Design the housing of a small reversing switch under a toy's body plate. It guides nothing electrical itself, but it holds the contacts down, stops the lever and gives it a click at forward, off and reverse. Pupils should see the contacts work.

The datum is the pivot on the plate's underside; depths are downward. The plate has two 2 mm locating holes, 2.9 mm behind the pivot and 8.3 mm to each side.

The lever points to the rear and swings 45 degrees each way. Its arm is 4.5 mm wide, from 1 to 4 mm deep; at its end, from 14.2 mm out, a tab for the finger hangs down to 7.5 mm. Below the arm is a rotor of 13.4 mm diameter, to 5.8 mm, with three notches in its rim. Their square corners lie 5.9 mm from the pivot: one at 18 degrees from the arm, toward the toy's right, and one 45 degrees to each side of that.

A base 14 mm square, with its corners cut 8.1 mm from the pivot, closes the housing from 7.6 to 9 mm. Four contacts lie on it at 45 degrees to the axes, reaching from 3.8 to 8.3 mm out, where their tabs turn down past the cut corners. One screw through the pivot holds everything to the plate.

A finger may push 20 N, 16 mm from the pivot. 30,000 a year.

One clear ABS moulding does all three jobs. A ledge round a 13.8 mm opening lies over the outer ends of the contacts, and the base clamps them against it, so they need no fastening of their own.

Two posts of 3.2 mm stop the lever. They stand 8.8 mm from the pivot, where the arm meets them at 45 degrees. A 20 N finger puts 20 x 16 / 7.9 = 40 N on one. Taken as a free cantilever, 40 x 1.7 / 3.2 gives 21 MPa. The post's end also runs on as a peg into the plate's hole, which supports it and keeps the housing from turning on its single screw.

The click comes from a sprung arm moulded into the case, in a window of its own. It thins from 1.45 to 0.95 mm toward its tip and carries a square-cornered pip that drops into the rotor's notches. The rear walls are cut down where the lever swings.

CAD program (CadQuery, mm):

```python
"""Switch case."""

from math import asin, cos, degrees, radians, sin, tan
import cadquery as cq

LEFT, RIGHT = -1, 1
SIDES = (LEFT, RIGHT)
DRAFT = 1
SEAT_DRAFT = 0.6
WALL = 1.2  # the case's walls
FLOAT = 0.2  # end float and running play
STRIP = 0.25
SWITCH_HALF = 8.5
SWITCH_REAR = 11
SWITCH_DEEP = 9
SWITCH_FLOOR = -7.6
SWITCH_THROW = 45
STOP_R, STOP_D, SWITCH_PEG_D, SWITCH_PEG = 8.8, 3.2, 1.8, 1.8
ROTOR_FACE = -5.8
ROTOR_THICK = 1.8
LEVER_WIDE = 4.5
LEVER_LOW = ROTOR_FACE + ROTOR_THICK
STOP_ANGLE = SWITCH_THROW + degrees(asin((LEVER_WIDE + STOP_D) / 2 / STOP_R))
TERMINAL_R = 8.2
BASE_HALF, BASE_PLAY, LEDGE_R = 7, 0.05, 6.9  # the contacts are clamped between the base and a ledge in the case
CLICK_ANGLE = 18
CLICK_R = 5.9
CLICK_HALF = 1
CLICK_TIP_R = 0.3
CLICK_ARM_X, CLICK_ARM_ROOT, CLICK_ARM_TIP, CLICK_ARM_END, CLICK_ROOM_X = 7.4, 1.45, 0.95, 3.7, 5.6
TERMINAL_ANGLES = (45, 135, 225, 315)


def polar(r, angle):
    return r * cos(radians(angle)), r * sin(radians(angle))


def slope(high, angle=DRAFT):
    return abs(high) * tan(radians(angle))


def post(places, d, z0, z1, taper=DRAFT):
    """Round bosses, d across at z0 and narrowing toward z1."""
    high = abs(z1 - z0)
    cone = cq.Solid.makeCone(
        d / 2, d / 2 - slope(high, taper), high, cq.Vector(0, 0, z0), cq.Vector(0, 0, 1 if z1 > z0 else -1)
    )
    return cq.Workplane("XY").pushPoints(places).eachpoint(cone)


def pad(x0, x1, y0, y1, z0, z1, r=0, taper=DRAFT):
    """A block or pocket, to size at z0 and narrowing toward z1."""
    root = cq.Sketch().rect(abs(x1 - x0), abs(y1 - y0))
    if r:
        root = root.vertices().fillet(r).reset()
    plane = cq.Plane(((x0 + x1) / 2, (y0 + y1) / 2, z0), (1, 0, 0), (0, 0, 1 if z1 > z0 else -1))
    return cq.Workplane(plane).placeSketch(root).extrude(abs(z1 - z0), taper=taper)


SWITCH_STOPS = [polar(STOP_R, side * STOP_ANGLE) for side in SIDES]
SWITCH_INSIDE, SWITCH_SILL = SWITCH_HALF - WALL, LEVER_LOW - FLOAT


def base_block(half, across, z0, z1):
    """A square whose corners are cut off at that distance from the pivot, where the contacts' tabs go down."""
    level = cq.Workplane("XY", origin=(0, 0, z0))
    corners = level.rect(2 * across, 2 * across).extrude(z1 - z0).rotate((0, 0, 0), (0, 0, 1), TERMINAL_ANGLES[0])
    return level.rect(2 * half, 2 * half).extrude(z1 - z0).intersect(corners)


def click_pip(reach):
    """The square corner of the pip, pointing at the pivot."""
    return (
        cq.Workplane("XY", origin=(0, 0, ROTOR_FACE))
        .polyline([
            (CLICK_R, 0),
            (reach - (reach - CLICK_R - CLICK_HALF), -CLICK_HALF),
            (reach, -CLICK_HALF),
            (reach, CLICK_HALF),
            (CLICK_R + CLICK_HALF, CLICK_HALF),
        ])
        .close()
        .extrude(SWITCH_SILL - ROTOR_FACE)
        .edges("|Z and <X")
        .fillet(CLICK_TIP_R)
        .rotate((0, 0, 0), (0, 0, 1), CLICK_ANGLE)
    )


def switch_room():
    """The well for the rotor, and the cut in the rear walls where the lever swings."""
    well = pad(FLOAT - SWITCH_INSIDE, SWITCH_REAR - WALL, -SWITCH_INSIDE, SWITCH_INSIDE, 0, ROTOR_FACE, 0.8)
    swing = pad(SWITCH_STOPS[0][0], SWITCH_REAR + 3, -SWITCH_HALF - 3, SWITCH_HALF + 3, 0, SWITCH_SILL)
    return well.union(swing)


def make_switch_case():
    """Origin at the pivot on the plate's underside; open at the top, and shut below by the base."""
    low, inside = -SWITCH_DEEP, SWITCH_INSIDE - slope(ROTOR_FACE)
    case = (
        pad(-SWITCH_HALF + FLOAT, SWITCH_REAR, -SWITCH_HALF, SWITCH_HALF, 0, low, 2)
        .cut(switch_room())
        .union(post(SWITCH_STOPS, STOP_D, SWITCH_SILL, 0, SEAT_DRAFT))
        .union(post(SWITCH_STOPS, STOP_D, SWITCH_SILL, low))
        .union(post(SWITCH_STOPS, SWITCH_PEG_D, 0, SWITCH_PEG, 3))
    )

    # seat of the base, under the ledge that holds the contacts down
    case = case.cut(
        base_block(BASE_HALF + BASE_PLAY, TERMINAL_R + STRIP / 2 + BASE_PLAY, low, SWITCH_FLOOR)
    ).cut(
        cq.Workplane("XY", origin=(0, 0, SWITCH_FLOOR)).circle(LEDGE_R).extrude(ROTOR_FACE - SWITCH_FLOOR)
    )

    # the sprung arm with its pip, in a window of its own
    room_end = SWITCH_REAR - WALL - slope(ROTOR_FACE)
    window = (
        cq.Workplane("XY", origin=((CLICK_ROOM_X + room_end) / 2, 0, low))
        .rect(room_end - CLICK_ROOM_X, 2 * inside)
        .extrude(ROTOR_FACE - low)
        .edges("|Z")
        .fillet(0.7)
    )
    arm = (
        cq.Workplane("XY", origin=(0, 0, low + FLOAT))
        .polyline([
            (CLICK_ARM_X, -SWITCH_INSIDE - FLOAT),
            (CLICK_ARM_X + CLICK_ARM_ROOT, -SWITCH_INSIDE - FLOAT),
            (CLICK_ARM_X + CLICK_ARM_TIP, CLICK_ARM_END),
            (CLICK_ARM_X, CLICK_ARM_END),
        ])
        .close()
        .extrude(SWITCH_SILL - low - FLOAT)
        .edges("|Z and >Y")
        .fillet(0.3)
    )
    return case.cut(window).union(arm).union(click_pip(CLICK_ARM_X + CLICK_ARM_TIP - FLOAT / 2))


result = make_switch_case()
```
